A mains power module, 82 wide, 40.5 high and 250 long, needs a cover for its top, right side and rear. From the lower left front corner (x right, y back, z up), the tray under it ends at z 39.7, x 81.2 and y 249.1. Only the tray's front sheet, y 0 to 0.8, rises to z 40.5, from x 28.5 to 79.6. M3 threads wait under the top at (22, 6.2), (4.5, 26.5), (4.5, 99) and (4.5, 239), and in the right side at y 7, 95 and 238, z 11. A 40 mm fan at x 50, y 2 to 30, reaches z 40.25. A card edge leaves at the rear between z 5 and 6.6. About 3 l/s of cooling air must enter from behind. The module slides into a bay 82.5 x 41, so nothing may stand proud. Yearly need: 20,000.

Nothing may stand proud, so the seven screws are countersunk. In 0.8 mm sheet a 90 degree countersink from 5.8 to 3.8 mm would be 1.0 deep. At 120 degrees it is 0.58 and fits.

The cover is galvanised DX51D, 0.8 thick, from a progressive die. The fan's top lies within the sheet's own thickness, so the front has a notch 38.4 wide at the fan's flanges and 35.4 between them. The edge stays 0.4 mm behind the tray's raised front.

The rear wall starts at z 8, 1.4 above the card edge, and a fold along that lower edge stiffens it. It has 14 columns of vents: five rows of 3.8 x 3.5 windows, and slots that wrap over the top edge. That is about 1,200 mm² in the rear wall, or 2.5 m/s at 3 l/s. The webs are 1.2 mm, one and a half thicknesses. The rear wall laps over the ends of the tray's walls with 0.1 mm to spare.

CAD program (FreeCAD, mm):

```python
"""Cover."""

import math

import FreeCAD as App
import Part
from FreeCAD import Vector

W, H, L = 82, 40.5, 250
T, R = 0.8, 0.8  # sheet and inside bend radius
BEND = R + T
TRAY_L = L - T - 0.1  # the walls' ends back the cover's rear wall
RELIEF, RELIEF_PAST = 1, 0.6
CORNER = BEND + RELIEF_PAST
FACE_X = (1.1, W - T - BEND)
FACE_TAB_X = (16.4, 27.5)
FACE_SCREW = (22, 6.2)
BROW_X = FACE_TAB_X[1] + RELIEF  # from here on the face rises in front of the cover
BROW_GAP = 0.4
TAB_SCREW_X = 4.5
TAB_Y = (99, 239)
SIDE_SCREW_Y, SIDE_SCREW_Z = (7, 95, 238), 11  # the middle screw stands clear of the live control card
SIDE_Z0, REAR_Z0 = 0.3, 8  # lower edges of the cover
SILL_X, SILL_L = (3, 78.5), 5.5  # a return fold stiffens the rear wall
CSK_D, CSK_HOLE, CSK_ANGLE = 5.8, 3.8, 120
VENT_X, VENT_PITCH, VENT_W, VENT_COUNT = 9, 5, 3.8, 14
VENT_SLOT_Y, VENT_SLOT_Z = 243, 35
VENT_HOLES = [(VENT_X + (k + 0.5) * VENT_PITCH, 238.5) for k in range(3, VENT_COUNT - 1)]
VENT_COLUMNS = [VENT_X + k * VENT_PITCH for k in range(VENT_COUNT)]
VENT_H, VENT_RISE = 3.5, 4.7
VENT_ROWS = [VENT_SLOT_Z + VENT_H / 2 - (k + 1) * VENT_RISE for k in range(5)]
PLATE_T = 1.2
PANEL = T + PLATE_T
FAN_L = 28
FAN_FLANGE = 4
FAN_X = 50
FAN_BACK, FAN_GAP = PANEL + FAN_L, 0.5
FAN_REAR = FAN_BACK + FAN_GAP
NOTCH_W, NOTCH_WAIST, NOTCH_LOBE = 38.4, 35.4, (PANEL + FAN_FLANGE + FAN_GAP, FAN_BACK - FAN_FLANGE - FAN_GAP)
PIVOT = (TAB_SCREW_X, 26.5)

X, Y, Z = Vector(1, 0, 0), Vector(0, 1, 0), Vector(0, 0, 1)


def block(x0, x1, y0, y1, z0, z1):
    return Part.makeBox(x1 - x0, y1 - y0, z1 - z0, Vector(x0, y0, z0))


def folded(origin, across, sweep, corner, u_end, v_end):
    """A strip of sheet folded once; its outer faces meet at the corner."""
    u, v = corner
    du, dv = math.copysign(1, u_end - u), math.copysign(1, v_end - v)

    def at(a, b):
        return origin + across * a + Z * b

    def bend_middle(radius):
        d = BEND - radius * math.sqrt(0.5)
        return at(u + du * d, v + dv * d)

    outer = [at(u_end, v), at(u + du * BEND, v), at(u, v + dv * BEND), at(u, v_end)]
    inner = [
        at(u + du * T, v_end),
        at(u + du * T, v + dv * BEND),
        at(u + du * BEND, v + dv * T),
        at(u_end, v + dv * T),
    ]
    edges = [
        Part.LineSegment(outer[0], outer[1]),
        Part.Arc(outer[1], bend_middle(BEND), outer[2]),
        Part.LineSegment(outer[2], outer[3]),
        Part.LineSegment(outer[3], inner[0]),
        Part.LineSegment(inner[0], inner[1]),
        Part.Arc(inner[1], bend_middle(R), inner[2]),
        Part.LineSegment(inner[2], inner[3]),
        Part.LineSegment(inner[3], outer[0]),
    ]
    return Part.Face(Part.Wire([e.toShape() for e in edges])).extrude(sweep)


def countersunk(point, direction):
    radius = CSK_D / 2
    depth = radius / math.tan(math.radians(CSK_ANGLE / 2))
    hole = Part.makeCylinder(CSK_HOLE / 2, T, point, direction)
    return hole.fuse(Part.makeCone(radius, 0, depth, point, direction))


TOP_SCREWS = [FACE_SCREW, PIVOT, *[(TAB_SCREW_X, y) for y in TAB_Y]]


def cover_notch():
    def span(x0, x1, y0, y1):
        return block(x0, x1, y0, y1, H - T, H)

    return span(BROW_X - BROW_GAP, FACE_X[1] + BROW_GAP, 0, T + BROW_GAP).multiFuse([
        span(FAN_X - NOTCH_WAIST / 2, FAN_X + NOTCH_WAIST / 2, 0, FAN_REAR),
        span(FAN_X - NOTCH_W / 2, FAN_X + NOTCH_W / 2, 0, NOTCH_LOBE[0]),
        span(FAN_X - NOTCH_W / 2, FAN_X + NOTCH_W / 2, NOTCH_LOBE[1], FAN_REAR),
    ])


cover = folded(Vector(0, 0, 0), X, Y * (L - CORNER), (W, H), 0, SIDE_Z0)
cover = cover.multiFuse([
    folded(Vector(0, 0, 0), Y, X * (W - CORNER), (L, H), L - CORNER, H - CORNER),
    # The rear wall laps over the ends of the side walls
    block(0, W, L - T, L, REAR_Z0 + CORNER, H - CORNER),
    block(W - T, W, L - CORNER, TRAY_L, SIDE_Z0, H - CORNER),
    folded(
        Vector(SILL_X[0], 0, 0),
        Y,
        X * (SILL_X[1] - SILL_X[0]),
        (L, REAR_Z0),
        L - SILL_L,
        REAR_Z0 + CORNER,
    ),
]).removeSplitter()
cover = cover.cut(cover_notch())
cover = cover.cut([Part.makeCylinder(VENT_W / 2, T, Vector(x, y, H), -Z) for x, y in VENT_HOLES])

# Vents: slots round the rear edge, and a grid under them
vents = [block(x - VENT_W / 2, x + VENT_W / 2, VENT_SLOT_Y, L, VENT_SLOT_Z, H) for x in VENT_COLUMNS]
vents += [
    block(x - VENT_W / 2, x + VENT_W / 2, VENT_SLOT_Y, L, z - VENT_H / 2, z + VENT_H / 2)
    for x in VENT_COLUMNS
    for z in VENT_ROWS
]
cover = cover.cut(vents)

screws = [countersunk(Vector(x, y, H), -Z) for x, y in TOP_SCREWS]
screws += [countersunk(Vector(W, y, SIDE_SCREW_Z), -X) for y in SIDE_SCREW_Y]
cover = cover.cut(screws)

result = cover.removeSplitter()
Part.show(result)
```
